- Needed: 900 a year, for the hollow joints of a robot arm. It carries the motor's magnets and drives a strain-wave reducer.
- z runs along the axis from the joint's side port, positive to the output.
- Ball bearings: 40 × 52 × 7 mm from z 20 to 27, and 30 × 42 × 7 mm from z −22 to −15.
- Grease seal on 40 mm, z 28 to 32; seal on 25 mm, z 61 to 65.
- Wave generator: bore 26 mm, rear face at z 50.5, hub 6 mm thick, four M3 screws on a 33 mm circle. It must run true with the bearings.
- Magnet ring: bore 51 mm, z −10 to 17, glued.
- Brake disc: bore 28 mm with flats 26.5 mm apart, z −36 to −28.
- Encoder ring: bore 26 mm, z −45.5 to −42.5.
- A tube of 20 mm, which turns slowly with the joint's output, passes through the middle.
- Torque 2.9 N m at most, 3,030 rpm.

Everything on this shaft must run true to the two bearings, so it is one piece, turned from 42CrMo4 and nitrided. Bearing seats, wave generator pilot, encoder seat and the front seal's track are then ground in one setting.

The two seals need hard tracks. At 3,030 rpm their lips rub at 6.3 m/s on 40 mm and 4 m/s on 25 mm, and would wear grooves in quenched and tempered 42CrMo4 of about 30 HRC. So the turned shaft is nitrided 0.3 mm deep, to 600 HV (about 55 HRC), with the M3 threads masked. Only the last few hundredths are ground off afterwards, which leaves the tracks hard.

The bore is 21 mm, which clears the 20 mm tube by 0.5 mm all round. The thinnest wall is 2 mm, at the 25 mm nose. Torque hardly matters: at the 27 mm waists 2.9 N m gives about 1.2 MPa in shear.

That allows material to go. Under the magnet ring only two 4 mm lands of 50.96 mm remain, with a 27 mm waist between them, and a second waist lies between the grease seal's track and the wave generator's seat. A 54 mm collar stops the magnet ring in front.

The wave generator sits on a 26.01 mm pilot without play, and four blind M3 threads hold it. Two milled flats drive the brake disc. Behind them the shaft steps down to 26.02 mm, on which the encoder ring is pressed.

CAD program (build123d, mm):

```python
"""Large rotor shaft."""

import math
from build123d import *

PITCH = {2: 0.4, 2.5: 0.45, 3: 0.5, 4: 0.7, 5: 0.8, 6: 1, 8: 1.25, 10: 1.5}
CORE = {2: 1.6, 2.5: 2.05, 3: 2.5, 4: 3.3, 5: 4.2, 6: 5, 8: 6.8, 10: 8.5}  # tap drills
EDGE, LEAD = 0.3, 0.5  # broken edges and lead-in chamfers
SLIP = 0.04
TIGHT, NIP = 0.02, 0.01  # of a pressed dowel or ring, and of a pilot that may have no play


class Large:
    """Base, shoulder and elbow. z runs along the axis toward the output, from the port's axis; the port points to +x."""
    name = "Large"
    D, PORT_D, WALL, BLEND = 116, 114, 4, 5
    FRONT, END = 63.5, -82  # housing's mouth, cap's face
    OUT, PORT = 70, 68  # coupling faces of the output and of the port
    CAP_T, CAP_R, CAP_FLOOR = 4, 3.5, 3
    # coupling
    LIP_D, NECK_D, LIP_T, NECK_L, PILOT_D, PILOT_L = 93, 87, 2, 6, 72, 4.5
    DOWEL, DOWEL_L, DOWEL_OUT, DOWEL_R = 4, 10, 4, 39.5
    CLAMP_M, CLAMP_R, CLAMP_SEAT, CLAMP_L, CLAMP_NOTCH = 4, 50.5, 10, 20, 8
    # inside of the housing
    SKIRT_D, SEAT, RING, PORT_WALL, THROAT = 110.5, 22, 13, 5, 68
    # reducer: a size 25 hat unit with its crossed roller bearing
    GEAR_D, GEAR_BACK, GEAR_FLANGE, GEAR_FACE, REGISTER = 110, 27, 49, 61, (88, 3)
    GEAR_PCD, GEAR_N, GEAR_M, GEAR_L = 102, 12, 4, 35
    OUT_D, OUT_PCD, OUT_N, OUT_M, OUT_L, OUT_GRIP = 85, 77, 16, 4, 12, 4.8
    CAM_D, CAM, CAM_T, CAM_HUB, CAM_BORE, CAM_PCD, CAM_M, CAM_L = 61.3, 50.5, 9, 6, 26, 33, 3, 12
    RATED, PEAK = 135, 204
    # output flange
    RECESS, HUB_D, OUT_SEAL, NOSE_SEAL = 4, 30, (100, SKIRT_D, 4), (25, 32, 4)
    # motor
    STATOR_D, STATOR_BORE, STACK, STACK_L, WINDING, RIM, ROTOR_BORE = 85, 63, 15, 23, 5.5, 2.2, 51
    CARRIER_D, PLATE_SEAL, FRONT_BEARING_Z, FLOOR, CARRIER_END = 91, (91, 1.5), 20, -15, -25.5
    FRONT_BEARING, LIP_SEAL, REAR_BEARING, WASHER = (40, 52, 7), (40, 47, 4), (30, 42, 7), (41.6, 35, 0.5, 2)
    SHAFT_BORE, SHAFT_WAIST, UNDER_THREAD, COLLAR_D, TAIL_D, TAIL_FLATS, RING_BORE = 21, 27, 3.5, 54, 28, 26.5, 26
    LEAD_R, LEAD_HOLE, LEAD_D = 37, 6, 2.2
    # brake, encoders, cable tube and drive
    BRAKE_D, BRAKE_L, BRAKE_R, BRAKE_M, BRAKE_SCREW, BRAKE_GRIP = 66, 16, 29.5, 3, 16, 11
    SHIELD_BORE, SHIELD_SCREW, WINDOW_W, SIGNAL_ANGLE = 87, 30, 16, 145
    CODE_D, READER_R, READER_ANGLES = 44, 28, (190, 100)  # of the motor's head and of the output's
    TUBE_D, TUBE_BORE, TUBE_SEAT, TUBE_BEARING = 20, 17, 19.5, (20, 27, 4)
    POST_R, POST_M, POST_AF, POST_STUD = 38.5, 3, 5.5, 6
    BOARD_D, BOARD_BORE, NOTCH_R, NOTCH_W, POWER_D = 98, 22, 44, 24, 5
    # on the board, all toward the cap: rim notches by radius, angle and width; level plugs by the x, y and heading at which the lead enters;
    # upright plugs by their x, y and turn, and the x, y at which their lead comes up through a notch
    LEAD_NOTCHES, MOTOR_PITCH = [(41, 140, 12), (41, 215, 8)], 3.5
    PLUGS = {"motor": (-29, 30, 0), "tube power": (-4, -10.5, 250), "wrist feed": (-10.5, -4, 200), "tube bus": (-10.5, 6, 150), "port power": (41, -7, 215), "port bus": (39, 6, 180)}
    PEGGED = ("wrist feed",)  # Micro-Fit sockets, which snap into the board by a peg
    UPRIGHT = {"motor encoder": (-40.5, -13, 108, -38.5, -24), "output encoder": (-28.5, -20.5, 126, -37.5, -26.5), "brake": (-27, -33.5, 141, -35.5, -28),
               "thermistor": (-40.5, 16.5, 68, -37, 25.5)}


MAGNET_OVER = 2
SEAL_GAP = 1
MAGNET_LAND = 4
CODE_T = 3
CODE_ROOM = 1
DOWN = (Align.CENTER, Align.CENTER, Align.MAX)


def polar(r, angle, z=0):
    return Vector(r * math.cos(math.radians(angle)), r * math.sin(math.radians(angle)), z)


def circle_of(r, count, start=0):
    return [polar(r, start + 360 * k / count) for k in range(count)]


def corners(points):
    """A lathe outline as (radius, z), from rows of diameter, z and, where given, a chamfer."""
    flat, out = [Vector(p[0] / 2, p[1]) for p in points], []
    for k, (p, here) in enumerate(zip(points, flat)):
        ways = [(flat[(k + step) % len(flat)] - here).normalized() for step in (-1, 1)]
        out += [here + way * p[2] for way in ways] if len(p) > 2 else [here]
    return [(p.X, p.Y) for p in out]


def half_section(points):
    with BuildSketch(Plane.XZ) as section:
        Polygon(*corners(points), align=None)
    return section.sketch


def drilled(d, depth):
    """A hole down from the current locations."""
    Cylinder(d / 2, depth, align=DOWN, mode=Mode.SUBTRACT)


def tapped(m, depth):
    """A blind thread down from the current locations, with the tap drill three pitches deeper."""
    drilled(m, depth)
    drilled(CORE[m], depth + 3 * PITCH[m])


def from_above(z, spots):
    return [Location((p.X, p.Y, z)) for p in spots]


def cam_spots(j):
    return circle_of(j.CAM_PCD / 2, 4, 45)


def nose_top(j):
    return j.GEAR_FACE + j.NOSE_SEAL[2]


def brake_back(j):
    return j.CARRIER_END - j.BRAKE_L


def shield_floor(j):
    """The inside of the encoder carrier's floor."""
    return brake_back(j) - CODE_T - 2 * CODE_ROOM


def tube_bearing_z(j):
    return shield_floor(j) - j.TUBE_BEARING[2]


def code_ring_top(j, k):
    """Seat of the motor's encoder ring (0) and of the output's (1); the cable tube's bearing lies between them."""
    return (brake_back(j), tube_bearing_z(j))[k] - CODE_ROOM


def rear_bearing_z(j):
    return j.FLOOR - j.REAR_BEARING[2]


def lip_seal_z(j):
    return j.FRONT_BEARING_Z + j.FRONT_BEARING[2] + SEAL_GAP


def journals(j):
    """What is ground in one setting: the seats of the rotor's bearings, k5, the code ring's seat, the wave generator's pilot and the track of the nose's seal."""
    return j.FRONT_BEARING[0] + NIP, j.REAR_BEARING[0] + NIP, j.RING_BORE + TIGHT, j.CAM_BORE + NIP, j.NOSE_SEAL[0]


def cam_thread(j):
    return j.CAM_L - j.CAM_HUB + 1


def shaft_waist(j):
    """Its ends: before the grease seal's track, and under the wave generator's screws."""
    return lip_seal_z(j) + j.LIP_SEAL[2] + 2, j.CAM - cam_thread(j) - j.UNDER_THREAD


def shaft_outline(j):
    (front, rear, code, centring, nose), bearing, collar, (low, high) = journals(j), j.FRONT_BEARING_Z, j.STACK + MAGNET_OVER, shaft_waist(j)
    cam, seat, magnets, end = j.CAM + j.CAM_HUB - 0.5, j.ROTOR_BORE - SLIP, j.STACK - j.STACK_L - MAGNET_OVER, code_ring_top(j, 0) - CODE_T
    step = [(j.FRONT_BEARING[0] + 3, bearing), (j.FRONT_BEARING[0] + 3, bearing - 1.5)] if j.COLLAR_D > front + 3 else []
    lands = [(seat, collar - MAGNET_LAND), (j.SHAFT_WAIST, collar - MAGNET_LAND), (j.SHAFT_WAIST, magnets + MAGNET_LAND), (seat, magnets + MAGNET_LAND)] if j.STACK_L > 3 * MAGNET_LAND else []
    return [(j.SHAFT_BORE, nose_top(j), 0.2), (nose, nose_top(j), 0.4), (nose, cam + 0.5), (centring, cam), (centring, j.CAM), (front, j.CAM, LEAD),
            (front, high), (j.SHAFT_WAIST, high), (j.SHAFT_WAIST, low), (front, low, LEAD), (front, bearing), *step,
            (j.COLLAR_D, bearing - 1.5 * bool(step)), (j.COLLAR_D, collar), (seat, collar), *lands, (seat, magnets, LEAD), (j.REAR_BEARING[0] + 2.6, magnets), (j.REAR_BEARING[0] + 2.6, j.FLOOR), (rear, j.FLOOR),
            (rear, rear_bearing_z(j) - 1, EDGE), (j.TAIL_D - SLIP, rear_bearing_z(j) - 1), (j.TAIL_D - SLIP, code_ring_top(j, 0)), (code, code_ring_top(j, 0)),
            (code, end, EDGE), (j.SHAFT_BORE, end, 0.2)]


j = Large

# nitrided 0.3 deep to 600 HV for the seals' tracks, the M3 threads masked; the journals are ground afterwards
with BuildPart() as shaft:
    revolve(half_section(shaft_outline(j)), Axis.Z)
    with Locations(from_above(j.CAM, cam_spots(j))):
        tapped(j.CAM_M, cam_thread(j))
    with Locations([(side * (j.TAIL_FLATS / 2 + 2), 0, j.CARRIER_END - 2) for side in (-1, 1)]):
        Box(4, j.TAIL_D, j.BRAKE_L, align=DOWN, mode=Mode.SUBTRACT)

result = shaft.part
```
